A brushless motor in a small servo drives its first gear at up to 37,000 rpm and 12.6 mN m, in grease, and this is the pinion on its shaft. Taking the motor's mounting face as zero, the 1 mm shaft ends at 2.8 mm and has a flat along its last 1.7 mm that leaves 0.9 mm across; the mating wheel has 20 teeth of module 0.3 with a profile shift of −0.3, stands 4.35 mm away and fills the height from 1.3 to 2.7 mm. The case roof ends at 1.1 mm and another wheel passes over at 3.2 mm. The motor is put in from below with the pinion on it, through a 4 mm hole, 5,000 times a year.

Centre distance and module give the tooth count: 2 × 4.35 / 0.3 − 20 = 9. A shift of +0.3 answers the wheel's −0.3 and thickens the rim, leaving 0.55 mm between bore and tooth root. Over the tips it measures 3.48 mm, so it passes the 4 mm hole.

The tooth force is 12.6 / 1.35 = 9.3 N, which is little, but these teeth turn faster than any others in the train. I use 16MnCr5, hobbed and then case-hardened for wear.

The face is 1.7 mm, from the roof to the shaft's end, and covers the wheel's 1.4 mm with some to spare at both sides. The bore is broached with a flat to match the shaft's, 0.015 mm clear all round. The flat carries the torque, and retaining compound in that gap keeps the pinion from creeping off.

CAD program (build123d, mm):

```python
"""Motor pinion. The flat of the motor's shaft drives it, and retaining compound keeps it on.
It stands on z = 0, which is 1.1 mm above the motor's mounting face"""

import math
from build123d import *

MOTOR_SHIFT = 0.3
TIP_SHIFT = 0.35
BACKLASH = 0.012
PRESSURE_ANGLE = 20
MOTOR_PINION = (0.3, 9, MOTOR_SHIFT)
MOTOR_PINION_FACE = 1.7
MOTOR_SHAFT_D = 1
MOTOR_SHAFT_FLAT = 0.9
BOND_GAP = 0.03


def polar(radius, angle, centre=(0, 0)):
    return centre[0] + radius * math.cos(math.radians(angle)), centre[1] + radius * math.sin(math.radians(angle))


def bearing_of(a, b):
    return math.degrees(math.atan2(b[1] - a[1], b[0] - a[0]))


def tip_d(gear):
    module, teeth, shift = gear
    return module * (teeth + 2 + 2 * min(shift, TIP_SHIFT))


def tooth_outline(gear, outside=None, inside=None, thinner=BACKLASH):
    """Involute spur teeth, one of them on +x; outside and inside are other diameters for their tips and roots."""
    module, teeth, shift = gear
    alpha, pitch_r = math.radians(PRESSURE_ANGLE), module * teeth / 2
    base_r, root_r, tip_r = pitch_r * math.cos(alpha), (inside or module * (teeth + 2 * shift - 2.5)) / 2, (outside or tip_d(gear)) / 2
    thickness = module * (math.pi / 2 + 2 * shift * math.tan(alpha)) - thinner

    def flank(r, side):
        roll = math.acos(min(base_r / r, 1))
        return polar(r, side * math.degrees(thickness / (2 * pitch_r) + math.tan(alpha) - alpha - math.tan(roll) + roll))

    start_r, step = max(base_r, root_r), 360 / teeth
    with BuildLine() as tooth:
        for side in (-1, 1):
            ThreePointArc(*(flank(r, side) for r in (start_r, (start_r + tip_r) / 2, tip_r)))
            if start_r > root_r:
                Line(flank(root_r, side), flank(start_r, side))
        ThreePointArc(flank(tip_r, -1), (tip_r, 0), flank(tip_r, 1))
        ThreePointArc(flank(root_r, 1), polar(root_r, step / 2), polar(root_r, step + bearing_of((0, 0), flank(root_r, -1))))
    with BuildSketch() as outline:
        make_face([edge.rotate(Axis.Z, k * step) for k in range(teeth) for edge in tooth.edges()])
    return outline.sketch


def flatted_outline(d, across, oversize=0.0):
    """A round with one flat, towards +x."""
    with BuildSketch() as outline:
        Circle((d + oversize) / 2)
        with Locations((across - (d - oversize) / 2, 0)):
            Rectangle(d, d, align=(Align.MIN, Align.CENTER), mode=Mode.SUBTRACT)
    return outline.sketch


with BuildPart() as pinion:
    extrude(tooth_outline(MOTOR_PINION), MOTOR_PINION_FACE, dir=(0, 0, 1))
    extrude(flatted_outline(MOTOR_SHAFT_D, MOTOR_SHAFT_FLAT, BOND_GAP), MOTOR_PINION_FACE, dir=(0, 0, 1), mode=Mode.SUBTRACT)

result = pinion.part
```
